This piece closes the upper half of a walking robot's torso and carries an accessory plate loaded with 20 N. From the torso's centre (x lengthwise, y across, z up), it fastens to bars whose top faces are at z = 42, with M3 threads at (±86, ±47.5), and it lies between end caps 239 mm apart, 187 x 99 mm with semicircular sides, whose outline it continues. The accessory plate rests at z = 50 and has four 6 mm bosses at (±22, ±28) reaching down to z = 44.5, for screws from below; a circuit board with its top at z = 38.5 hangs underneath on screws at (40, ±33), and its sockets rise through the roof within x = 31 to 45.2 and y = -25 to 19. Indoor use; 5,000 a year.

A half shell with bosses and wells suits injection moulding, and PC-ABS is tough enough for handling. I make it 188 x 100 mm in full section and 238 mm long, with 2.5 mm walls. It parts at mid height, where the sides are vertical, so it draws straight out of the mould; the ends have 1° of draft.

Eight sunk wells, 7 mm wide at the bottom, do two jobs. Four stand on the bars with a 2.5 mm floor, which puts the screw heads well below the surface. The other four take the accessory plate's bosses, and its screws come up through their floors.

Two 6 mm bosses hang 9 mm from the roof for the circuit board. Their 2.4 mm pilots suit 2.9 mm tapping screws and stop 2 mm short of the outer face. The sockets pass through one 17 x 48 mm window.

CAD program (CadQuery, mm):

```python
"""Upper shell."""

from math import radians, tan
import cadquery as cq

DRAFT = 1
WALL = 2.5
CLEAR = {3: 3.4, 4: 4.5}  # clearance holes for M3 and M4
BOSS, PILOT, WELL = 6, 2.4, 7  # for 2.9 tapping screws
BODY_W, BODY_H, SHELL_L = 188, 100, 238
TOP = BODY_H / 2
HIP_Y = 47.5
BEAM_H = 8
BEAM_Z = 38
BEAM_HOLE_X = 86
SHELL_SCREWS = [(x, y) for x in (-BEAM_HOLE_X, BEAM_HOLE_X) for y in (-HIP_Y, HIP_Y)]
WELL_Z = BEAM_Z + BEAM_H / 2
PLATE_Z = TOP + 5
PLATE_SCREWS = [(x, y) for x in (-22, 22) for y in (-28, 28)]
PORT_WINDOW = (38.5, -3, 17, 48)
SOCKET_H, PCB = 16.5, 1.6  # all four sockets are as tall as the RJ45
PORT_SCREWS = [(40, -33), (40, 33)]
PORT_BOARD_Z = PLATE_Z - SOCKET_H - PCB


def cones(spots, d, z0, z1, draft=DRAFT):
    """Drafted bosses or core pins, d across at z0 and narrower at z1 (wider, with a negative draft)."""
    h = z1 - z0
    cone = cq.Solid.makeCone(d / 2, d / 2 - h * tan(radians(draft)), h)
    return cq.Workplane("XY", origin=(0, 0, z0)).pushPoints(spots).eachpoint(lambda loc: cone.moved(loc), True)


def rods(spots, d, z0, z1):
    return cq.Workplane("XY", origin=(0, 0, z0)).pushPoints(spots).circle(d / 2).extrude(z1 - z0)


def half_shell(wells):
    """The half shell, with sunk seats for screws."""
    envelope = cq.Workplane("XY").rect(SHELL_L, 2 * BODY_W).extrude(BODY_H, taper=DRAFT)
    return (
        cq.Workplane("YZ")
        .slot2D(BODY_W, BODY_H)
        .slot2D(BODY_W - 2 * WALL, BODY_H - 2 * WALL)
        .extrude(SHELL_L / 2, both=True)
        .intersect(envelope)
        .union(cones(wells, WELL + 4.4, WELL_Z, TOP - 1.5, -2))
        .cut(cones(wells, WELL, WELL_Z + WALL, TOP + 1, -2))
        .cut(rods(wells, CLEAR[3], WELL_Z, TOP))
    )


window = cq.Workplane("XY", origin=(*PORT_WINDOW[:2], TOP - WALL)).box(
    *PORT_WINDOW[2:], WALL, centered=(True, True, False)
)

result = (
    half_shell(SHELL_SCREWS + PLATE_SCREWS)
    .cut(window)
    .union(cones(PORT_SCREWS, BOSS, PORT_BOARD_Z + PCB, TOP - WALL, -DRAFT))
    .cut(cones(PORT_SCREWS, PILOT, PORT_BOARD_Z + PCB, TOP - 2, 0.5))
)
```
